Design the petrol tank of a stand-on mower, holding at least 35 litres; 3,000 a year. The datum lies midway between its two rubber cup mounts, level with the tank's underside; x is sideways, y forward, z up. The cups, at x = ±150 mm, are 10 mm deep and taper from 44 to 24 mm diameter. They sit in a steel tray whose top is at z = -8; on it a foam strip, 190 mm wide and 50 mm long, centred at y = -115 and squeezed to 8 mm, carries the tank's rear. Side walls stand at x = ±258 mm, but bolts at z = 239 and bosses at z = 117 reach in to ±250. A battery tray begins at y = 66. A foam-lined saddle holds the tank: its faces lie at z = 388, y = -190 and, for 200 mm of width above z = 283, y = 65, each with 8 mm of squeezed foam. Filling is from the left, through a 74 mm wide opening at y = 0 that ends at z = 455, with a 60 mm bayonet cap. A pickup grommet needs a 16 mm hole on top at x = -120. Fuel level should be visible.

The space gives a body of 490 × 244 × 380 mm, about 40 litres inside a 5 mm wall. Natural HDPE resists petrol and shows the level. Rotational moulding suits this hollow shape at 3,000 a year; it wants an even wall and round corners, here 40 mm.

HDPE swells in petrol, so the tank must not touch steel. Grooves 12 mm deep run along the sides at the bolts and bosses and leave 17 mm there. They also stiffen the flat walls, as do three grooves across front and rear. A 5 mm niche in the upper front makes room for the saddle's foam.

Two tapered feet drop into the cups. The 60 mm neck rises to the left at 45 degrees and is 185 mm long, so its mouth stands outside the side wall. Two lugs with a 2.2 mm ramp draw the cap down. The 50 mm filler opening and the pickup hole are cut after moulding.

The part in FreeCAD (millimetres):

```python
"""Fuel tank."""

import FreeCAD as App
import Part
from FreeCAD import Vector

SQUEEZED = 8
TOWER_FOOT = 565
TOWER_BOLTS = [(y, TOWER_FOOT + 32) for y in (-135, -70, 85)]
FOLD_AXIS = (-110, 475)
TANK, TANK_Y, TRAY_Z = (490, 244, 380), -60, 350
TANK_Z = TRAY_Z + SQUEEZED
TANK_R, TANK_WALL, TANK_FOOT_X = 40, 5, 150
TANK_BEADS = [(-1, 240), (1, 120), (1, 260)]  # rear or front, height
SIDE_BEADS = [TOWER_BOLTS[0][1] - TANK_Z, FOLD_AXIS[1] - TANK_Z]
X, Y, Z = Vector(1, 0, 0), Vector(0, 1, 0), Vector(0, 0, 1)
NECK, NECK_D, NECK_L = App.Placement(Vector(-195, 0, 330), App.Rotation(Y, -45)), 60, 185
PICKUP_X = -120
PICKUP_D = 16
LUG_RAMP = 2.2
CLAMP_TONGUE = (100, -55)
NICHE = 5  # depth of the recess in the tank's upper front, for the saddle's foam
CLAMP_FACES = (TANK_Y - TANK[1] / 2, TANK_Y + TANK[1] / 2 - NICHE)


def rod(d, length, start, way):
    return Part.makeCylinder(d / 2, length, Vector(*start), way)


def make_prism(points, way, corners, r):
    """An extruded polygon, rounded at the corners with the given indices."""
    points = [Vector(*p) for p in points]
    prism = Part.Face(Part.makePolygon(points + points[:1])).extrude(way)
    middles = [points[i] + way * 0.5 for i in corners]
    edges = [e for e in prism.Edges if any(e.CenterOfMass.isEqual(m, 1e-5) for m in middles)]
    return prism.makeFillet(r, edges)


def make_tank_form(wall):
    """The tank's outside, or with a wall the room in it."""
    form = Part.makeBox(
        *[v - 2 * wall for v in TANK],
        Vector(-TANK[0] / 2 + wall, TANK_Y - TANK[1] / 2 + wall, wall)
    )
    form = form.makeFillet(TANK_R - wall, form.Edges)
    for s, z in TANK_BEADS:
        start = (-TANK[0] / 2, TANK_Y + s * (TANK[1] / 2 + 24), z)
        form = form.cut(rod(60 + 2 * wall, TANK[0], start, X))  # stiffening beads
    for s in (-1, 1):
        for z in SIDE_BEADS:
            start = (s * (TANK[0] / 2 + 18), TANK_Y - TANK[1] / 2, z)
            form = form.cut(rod(60 + 2 * wall, TANK[1], start, Y))

    x = CLAMP_TONGUE[0]
    y, z = CLAMP_FACES[1] - wall, TANK_BEADS[-1][1]
    niche = [(-x - 60, y + 15, z), (-x, y, z), (x, y, z), (x + 60, y + 15, z)]
    form = form.cut(make_prism(niche, Z * TANK[2], (1, 2), 20))  # the niche

    for x in (-TANK_FOOT_X, TANK_FOOT_X):
        form = form.fuse(
            Part.makeCone(12 - 0.4 * wall, 22 - 0.4 * wall, 10, Vector(x, 0, wall - 10), Z)
        )  # feet

    # the neck, rounded where it meets the tank
    neck = Part.makeCylinder(NECK_D / 2 - wall, NECK_L)
    neck.Placement = NECK
    form = form.fuse(neck)
    neck_way = NECK.Rotation.multVec(Z)
    neck_side = sorted(form.Faces, key=lambda f: f.CenterOfMass.dot(neck_way))[-2]
    form = form.makeFillet(
        4 + wall,
        [e for e in neck_side.Edges if not isinstance(e.Curve, (Part.Line, Part.Circle))],
    )

    if not wall:
        for angle in (0, 180):
            lug = make_prism(
                [(0, -9, 0), (0, 0, 0), (0, 9, LUG_RAMP), (0, 9, 5), (0, -9, 5)],
                X * (NECK_D / 2 + 3),
                (0, 2, 3, 4),
                1,
            )
            lug.Placement = NECK.multiply(
                App.Placement(Vector(0, 0, NECK_L - 14), App.Rotation(Z, angle))
            )
            form = form.fuse(lug)  # ramped bayonet lugs
    return form


result = (
    make_tank_form(0)
    .cut(make_tank_form(TANK_WALL))
    .cut(rod(PICKUP_D, 2 * TANK_WALL, (PICKUP_X, 0, TANK[2]), Z * -1))
)
Part.show(result)
```
